When a cooking lid opens, condensate runs back toward its hinge. We need a small piece that catches it in front of the pedestal and leads it into a loose cup. Quantity: 1200 a year.

Datum: hinge axis, x toward the pan, y across, z up. The pedestal's front face is at x = 33, with M3 nuts at y = ±16, z = -16. A plate on that face ends at z = -8.5. The lid's two arms turn with their inner faces at y = ±55, and the lid's floor comes down to x = 37.5, z = -10. The lid's ring never comes nearer than 74 to the axis.

The cup stands at x = 33.5 to 62.5, y = ±53.5, with its rim at z = -45, and slides out sideways. Expect hot, greasy water and daily wiping.

Water has to cross from the pedestal to the middle of the cup without touching the moving lid. A folded strip of 1.5 mm 304 does it: an upright leg held by two M3 screws, then a chute 22 mm long that falls at 30°. If the leg lay bare on the pedestal's face, some of the water that runs down there would creep behind it and come down behind the cup. So its top and side edges are sealed with a bead of food-grade silicone when it is fitted. The bead cures for a day before the lid is used, and is cut and laid afresh whenever the flap comes off.

The chute is 97 mm wide. The leg, which catches what runs down the face, and the front lip are 99 mm wide, and pass the arms with 5.5 mm a side. Its sides turn down 8 mm, so water that creeps over the edge drips off there and not on to the arms. They end 3 mm above the cup's rim, and the cup still slides out. On a chute as wide as the cup, 107 mm, they would stand at y = 52 to 53.5, right over the cup's 2 mm wall, and what drips off them could run down its outside. At 97 mm they drip 3 mm inside the wall. A 1 mm slit at each end of their bends parts them from the wider leg and lip.

The sides begin 8 mm down the chute. If they began at 4.5 mm, their back corners would hang 0.6 mm from the pedestal's face, and a drop could cross to it and run down behind the cup. Now they keep 3.7 mm away.

The front edge turns up as a 9 mm lip, except for a 44 mm gap in the middle. Water gathers there and falls at x = 52, inside the cup. The lip's farthest corner is 68 mm from the hinge axis, so the ring swings past with 6 mm to spare.

CAD program (build123d, mm):

```python
"""Drip flap. The top and side edges of its leg are sealed to the pedestal with silicone when it is fitted."""

import math
from build123d import *

SHEET = 1.5
M3 = 3
M4 = 4
M5 = 5
M6 = 6
CLEAR = {M3: 3.4, M4: 4.5, M5: 5.5, M6: 6.6}
PED_FRONT = 33
PED_HALF = 53.5
FLAP_KNEE, FLAP_FALL, FLAP_LONG, FLAP_LIP, FLAP_NOTCH = -26, 30, 22, 9, 22
FLAP_SCREWS = [(-16, -16), (16, -16)]
FLAP_SIDE, FLAP_SIDE_START, FLAP_SLIT = 48.5, 8, 1  # the turned-down sides drip 3 inside the cup's wall, and start clear of the pedestal
PLANES = {"X": Plane.YZ, "Y": Plane.XZ, "Z": Plane.XY}
CUT = Mode.SUBTRACT


def polar(r, angle):
    return (r * math.cos(math.radians(angle)), r * math.sin(math.radians(angle)))


def outline(points):
    """A face through corners (a, b) or (a, b, radius)."""
    ends, edges = [], []
    for before, p, after in zip(points[-1:] + points[:-1], points, points[1:] + points[:1]):
        at, r = Vector(*p[:2]), p[2] if len(p) > 2 else 0
        back, on = (Vector(*before[:2]) - at).normalized(), (Vector(*after[:2]) - at).normalized()
        half = math.acos(max(-1, min(1, back.dot(on)))) / 2
        reach = r / math.tan(half) if r else 0
        ends.append((at + back * reach, at + (back + on).normalized() * (r / math.sin(half) - r) if r else None, at + on * reach))
    for (start, crown, end), following in zip(ends, ends[1:] + ends[:1]):
        if crown is not None:
            edges.append(Edge.make_three_point_arc(start, crown, end))
        if (following[0] - end).length > 1e-6:
            edges.append(Edge.make_line(end, following[0]))
    return Face(Wire(edges))


def slab(axis, shape, start, end, mode=Mode.ADD, draft=0):
    """Extrudes an outline from start to end along X (drawn in y, z), Y (x, z), Z (x, y) or a plane's normal."""
    plane = PLANES[axis] if isinstance(axis, str) else axis
    way = Vector(0, 1, 0) if isinstance(axis, str) and axis == "Y" else plane.z_dir
    way_out = way * math.copysign(1, end - start)
    face = Pos(way * start) * (plane * (outline(shape) if isinstance(shape, list) else shape))
    face = face if face.normal_at().dot(way_out) > 0 else -face
    extrude(face, amount=abs(end - start), taper=draft, mode=mode)


def rounds(axis, spots, d, start, end, mode=Mode.ADD):
    """Cylinders at spots, from start to end along the axis."""
    plane = PLANES[axis] if isinstance(axis, str) else axis
    way = Vector(0, 1, 0) if isinstance(axis, str) and axis == "Y" else plane.z_dir
    discs = [Pos(way * start) * (plane * (Pos(p[0], p[1]) * Face(Wire.make_circle(d / 2)))) for p in spots]
    extrude(discs, amount=end - start, dir=way, mode=mode)


def holes(axis, spots, d, start, end):
    rounds(axis, spots, d, start, end, CUT)


def fold(axis, path, t, start, end, radii=None):
    """Folded sheet of gauge t on the left of the path, with an inside radius of t unless radii gives another."""
    runs = [(Vector(*b) - Vector(*a)).normalized() for a, b in zip(path, path[1:])]
    lefts = [Vector(-r.Y, r.X) for r in runs]
    near, far = [path[0]], [tuple(Vector(*path[0]) + lefts[0] * t)[:2]]
    for k, p in enumerate(path[1:-1]):
        inner, turns_left = (radii or {}).get(k, t), runs[k].cross(runs[k + 1]).Z > 0
        q = Vector(*p) + (lefts[k] + lefts[k + 1]) * (t / (1 + lefts[k].dot(lefts[k + 1])))
        near.append((*p, inner + t * turns_left))
        far.append((q.X, q.Y, inner + t * (not turns_left)))
    near.append(path[-1])
    far.append(tuple(Vector(*path[-1]) + lefts[-1] * t)[:2])
    slab(axis, near + far[::-1], start, end)


with BuildPart() as flap:
    v, along = PED_HALF - 4, lambda run, rise=0: tuple(Vector(PED_FRONT, FLAP_KNEE) + Vector(polar(run, -FLAP_FALL)) + Vector(polar(rise, 90 - FLAP_FALL)))[:2]
    fold("Y", [(PED_FRONT, -10), along(0), along(FLAP_LONG)], SHEET, -v, v)
    for span in ((-v, -FLAP_NOTCH), (FLAP_NOTCH, v)):
        fold("Y", [along(FLAP_LONG), along(FLAP_LONG + 4), along(FLAP_LONG + 4, FLAP_LIP)], SHEET, *span)
    slope = Plane((PED_FRONT, 0, FLAP_KNEE), x_dir=(0, 1, 0), z_dir=(math.cos(math.radians(FLAP_FALL)), 0, -math.sin(math.radians(FLAP_FALL))))
    inner = FLAP_SIDE - 4
    for s in (-1, 1):  # room for the sides' bends, with a slit at each end
        slab(slope, [(s * inner, -1), (s * PED_HALF, -1), (s * PED_HALF, SHEET + 1), (s * inner, SHEET + 1)], FLAP_SIDE_START - FLAP_SLIT, FLAP_LONG - 2 + FLAP_SLIT, CUT)
    fold(slope, [(FLAP_SIDE, -6.5), (FLAP_SIDE, SHEET), (-FLAP_SIDE, SHEET), (-FLAP_SIDE, -6.5)], SHEET, FLAP_SIDE_START, FLAP_LONG - 2)
    holes("X", FLAP_SCREWS, CLEAR[M3], PED_FRONT, PED_FRONT + SHEET)

result = flap.part
```
